A drone's satellite antenna and compass stand on a thin mast ahead of the hub, away from the power leads. This part joins the mast to its bracket.

- Bracket: a level plate, 3 mm thick and 20 mm wide, with a 4.5 mm hole. Heights count from its top face, at the hole's axis. The screw is an M4 x 10 from below.
- Mast: a 5 mm aluminium rod, upright on the same axis, to be bonded. Its lower end is at 16 mm.
- The hub's cover stands 33 mm from the axis, and an antenna lead runs down beside the mast.
- Load: antenna, its seat and the rod weigh about 32 g, with the antenna's top at 96 mm. They shake with the rotors, and the mast must stay upright.
- The compass is near, so no magnetic material.
- Outdoors; 200 a year.

Everything lies on one axis, so the part is turned from bar in a single shape. 6061 is not magnetic, machines easily and bonds well to the rod.

The base is 15 mm across, which gives the mast a broad flat seat on the 20 mm bracket. Above a band 8 mm high the body narrows as a cone to 8 mm at the top, 28 mm up. That takes off weight and leaves room for the lead, while 1.45 mm of wall remains round the rod.

The rod's bore is 5.1 mm, which leaves a thin gap for adhesive, and 12 mm deep. That is more than twice the rod's diameter, enough to hold it upright while the bond sets.

From below, an M4 thread 8.5 mm deep takes the 7 mm of screw that come through the bracket. Its drilled hole ends more than 5 mm under the rod's bore, so the screw cannot push on the rod.

CAD program (OpenSCAD, mm):

```openscad
// Mast foot.

$fn = 96;

PITCH = 0.7;
THREAD_D = 4;
ROOT_THREAD = 8.5;
MAST_SEAT_D = 5.1;
MAST_GRIP = 12;
MAST_FOOT_D = 15;
MAST_FOOT_TOP_D = 8;
MAST_FOOT_H = 28;
MAST_FOOT_BAND = 8;
eps = 0.01;

// A flat-ended hole, up from the underside.
module drill(d, depth) {
    translate([0, 0, -eps])
        cylinder(d = d, h = depth + eps);
}

// A blind thread, with the tap drill's hole running on above it.
module tapped(d, pitch, depth) {
    drill(d, depth);
    drill(d - pitch, depth + 3 * pitch);
}

difference() {
    rotate_extrude()
        polygon([
            [0, 0],
            [MAST_FOOT_D / 2, 0],
            [MAST_FOOT_D / 2, MAST_FOOT_BAND],
            [MAST_FOOT_TOP_D / 2, MAST_FOOT_H],
            [0, MAST_FOOT_H]
        ]);
    translate([0, 0, MAST_FOOT_H - MAST_GRIP])
        cylinder(d = MAST_SEAT_D, h = MAST_GRIP + eps);
    tapped(THREAD_D, PITCH, ROOT_THREAD);
}
```
